The power, signal and air lines of a robot arm enter through the panel that closes the rear of its base. The base's end is 140 mm wide and 159 mm high, with M4 threads 61 mm either side of the middle, 9 and 151 mm above the stand. The opening behind is 110 mm wide, from height 15 to 137.

The panel carries these, measured from its outer face:

- a power socket, M40, hexagon 46, 8 mm deep;
- a signal socket, M32, hexagon 38, 8 mm deep;
- three air unions, M14, hexagon 16, 14 mm deep;
- a 25-way D-sub, cut-out 42.9 × 11.4, screws 47 mm apart;
- an M4 earth screw.

Inside, a 24 mm wide cable upright stands in the middle up to height 124, with its face 8 mm from the panel. You may place the connectors freely. Loads are plug forces only. The hall is dry, and we build 600 a year.

A flat panel with many cut-outs suits laser cutting, and no bend is needed. It is 2 mm DC01, painted silver, with the earth point masked. At 139 × 158 mm it stays 0.5 mm inside the base's outline all round.

The cable upright decides the layout. The air unions reach 12 mm past the panel's inner face, deeper than the 8 mm gap, so they must stand beside it. They form an L on one side, the nearest 22 mm from the middle. At a 19 mm pitch their 16 mm hexagons stay clear of each other. The round sockets reach only 6 mm inside, so they may overlap the upright's edge and still clear it by 2 mm.

Power and signal sockets sit one above the other on the other side, 55 mm apart in height, which clears both hexagons. The D-sub stands upright above the air unions. Its two screw holes are the ends of one 3.2 mm slot that runs through the cut-out.

The part in build123d (millimetres):

```python
"""Base rear cover, drawn flat: x runs across from the base's middle, to the right as seen from outside,
y runs up from the stand, and z runs outward from the panel's inner face. Pairs named (y, z) below are this x and y."""

from build123d import *

CLEAR = {2.5: 2.9, 3: 3.4, 4: 4.5, 5: 5.5, 6: 6.6, 8: 8.5, 10: 11}
BASE_W = 140
BASE_H = 159
BASE_R = 3
SHEET = 2
PANEL_SCREWS = [(y, z) for y in (-61, 61) for z in (9, 151)]
BASE_AIR = [(-41, 50), (-41, 31), (-22, 50)]  # across and up, of the red, blue and black fitting
COVER_EARTH = (-46, 68)
POWER_AT, SIGNAL_AT, USER_AT = (27, 45), (30, 100), (-30, 98)  # in the rear cover
POWER_M = 40
SIGNAL_M = 32
AIR_M = 14
DSUB_CUT = (11.4, 42.9)
DSUB_PITCH = 47


def base_panel():
    with BuildSketch() as panel:
        with Locations((0, BASE_H / 2)):
            RectangleRounded(BASE_W - 1, BASE_H - 1, BASE_R)
        with Locations(PANEL_SCREWS):
            Circle(CLEAR[4] / 2, mode=Mode.SUBTRACT)
    return panel.sketch


def service_holes(air, user):
    """Cut-outs for three air fittings and the user's D-sub socket."""
    with Locations(air):
        Circle(AIR_M / 2 + 0.2, mode=Mode.SUBTRACT)
    with Locations(user):
        RectangleRounded(*DSUB_CUT, 2, mode=Mode.SUBTRACT)
        SlotCenterToCenter(DSUB_PITCH, 3.2, rotation=90, mode=Mode.SUBTRACT)


with BuildPart() as cover:
    with BuildSketch():
        add(base_panel())
        service_holes(BASE_AIR, USER_AT)
        for at, m in ((POWER_AT, POWER_M), (SIGNAL_AT, SIGNAL_M)):
            with Locations(at):
                Circle(m / 2 + 0.2, mode=Mode.SUBTRACT)
        with Locations(COVER_EARTH):
            Circle(CLEAR[4] / 2, mode=Mode.SUBTRACT)
    extrude(amount=SHEET)

result = cover.part
```
